Design the small lid over a drone's satellite receiver. It must let radio signals through, lie flush with the roof and come off with one screw.

Datum: craft centre, x left, y aft, z above ground, mm. The roof's recess is 23.4 wide, from y −33.3 to −7.8, with a round bay of radius 3.2 about (0, −7.7). Its ledge is at z 52. The roof crowns at z 55 on the centre line and is 1.1 lower at x ±11.5. At the front, a slot 6.8 wide runs 2.4 forward under the roof's edge, whose underside is at z 53.4. At the back, a pilot for a 1.4 x 5 tapping screw stands at (0, −7.7). The receiver's highest point is z 52.3.

There is no load beyond a finger's press. Quantity: 60,000 a year.

One screw is enough if the other end hooks in. A tongue 6 mm wide, 1.6 long and 1.2 thick slides under the roof's front edge with 0.2 mm above it. Its upper front edge is chamfered so that the hatch can tip in.

The screw sits in a round ear at the back. A 3.1 mm counterbore sinks the head below the roof and leaves 1.3 mm under it, so 3.7 mm of the screw enters the pilot.

The outside follows the crown of the roof. Underneath, the lid is hollowed to about 1 mm, which clears the receiver by more than 1 mm and keeps the moulding from sinking. The ear stays solid round the screw.

ABS passes the signal, and the lid is injection moulded. Its underside is flat, so the mould parts there and opens straight. Upright walls would drag in the mould, so all of them have 1° of draft. The outer walls, the tongue and the hollow narrow upward, which takes at most 0.05 mm a side off the lid's top and widens the gap to the roof there from 0.2 to 0.25 mm. The ear's wall in the hollow, the screw's hole and its counterbore widen upward.

CAD program (CadQuery, mm):

```python
"""Hatch."""

import math
import cadquery as cq

WALL = 1.0
HATCH_DRAFT = 1  # on every wall, so that none drags in the mould
STUB_Z = 20.5  # foot of the crown's solid, far below the hatch
SPINE_Z = 50
CROWN = [(-88, 43.5, 2.2, 0.9), (-71, 48.8, 2.6, 0.8), (-54, 52.4, 3, 0.3), (-37, 54.4, 3.2, 0), (-20, 55, 3.3, 0),
         (-3, 54.7, 3.3, 0), (14, 53.8, 3.3, 0), (31, 52.3, 3.3, 0), (48, 50.2, 3.3, 0)]
HATCH_W, HATCH_FRONT, HATCH_REAR, HATCH_Z = 23, -33.1, -8, 52
EAR_R = 3
HATCH_SCREW_Y = -7.7
HATCH_SCREW_Z = 53.3
TONGUE_W, TONGUE_L, TONGUE_T = 6, 1.6, 1.2
SMALL_HOLE = 1.6
SMALL_BORE = 3.1


def slope(angle):
    return math.tan(math.radians(angle))


def outline(inset):
    """The hatch's rounded rectangle, moved inward by inset."""
    return (
        cq.Sketch()
        .rect(HATCH_W - 2 * inset, HATCH_REAR - HATCH_FRONT - 2 * inset)
        .vertices()
        .fillet(max(1 - inset, 0.3))
    )


def rib(foot, tip, inset=0):
    """The outline at foot, narrowing toward tip."""
    height = tip - foot
    top = outline(inset + height * slope(HATCH_DRAFT)).moved(cq.Location(cq.Vector(0, 0, height)))
    return (
        cq.Workplane("XY", origin=(0, (HATCH_FRONT + HATCH_REAR) / 2, foot))
        .placeSketch(outline(inset), top)
        .loft(ruled=True)
    )


def pin(d, foot, tip, draft=HATCH_DRAFT):
    """A round post or core of diameter d at foot, narrowing toward tip; a negative draft widens it."""
    height = tip - foot
    cone = cq.Solid.makeCone(d / 2, d / 2 - height * slope(draft), height, cq.Vector(0, HATCH_SCREW_Y, foot))
    return cq.Workplane(obj=cone)


def crown(lower=0):
    """All that lies under the crown of the roof, or under that surface lowered."""
    sections = []
    for y, top, fall, scoop in CROWN:
        half = [(x, top - lower - fall * (x / 20) ** 2 - scoop * share) for x, share in ((7, 0.25), (14, 1), (20, 0), (27, 0))]
        section = (
            cq.Workplane("XZ", origin=(0, y, 0))
            .spline([(-x, z) for x, z in reversed(half)] + [(0, top - lower)] + half)
            .lineTo(half[-1][0], STUB_Z)
            .lineTo(-half[-1][0], STUB_Z)
            .close()
        )
        sections.append(section.val())
    return cq.Workplane(obj=cq.Solid.makeLoft(sections))


def hatch_plan(foot, tip):
    """The hatch's outline with its ear, narrowing toward tip."""
    return rib(foot, tip).union(pin(2 * EAR_R, foot, tip))


def hatch_bore():
    return pin(SMALL_BORE, HATCH_SCREW_Z, SPINE_Z + 7, -HATCH_DRAFT)


def hatch_room():
    return (
        rib(HATCH_Z - 1, SPINE_Z + 7, WALL)
        .intersect(crown(WALL))
        .cut(pin(2 * EAR_R - 0.6, HATCH_Z - 2, SPINE_Z + 7, -HATCH_DRAFT))
    )


def make_tongue():
    front, back = HATCH_FRONT - TONGUE_L, HATCH_FRONT + WALL / 2  # rooted in the leaning wall
    return (
        cq.Workplane("XY", origin=(0, (front + back) / 2, HATCH_Z))
        .rect(TONGUE_W, back - front)
        .extrude(TONGUE_T, taper=HATCH_DRAFT)
        .faces("<Y")
        .edges(">Z")
        .chamfer(0.3)
    )


def make_hatch():
    return (
        hatch_plan(HATCH_Z, SPINE_Z + 7)
        .intersect(crown())
        .cut(hatch_room())
        .union(make_tongue())
        .cut(hatch_bore())
        .cut(pin(SMALL_HOLE, HATCH_Z, HATCH_SCREW_Z, -HATCH_DRAFT))
    )


result = make_hatch()
```
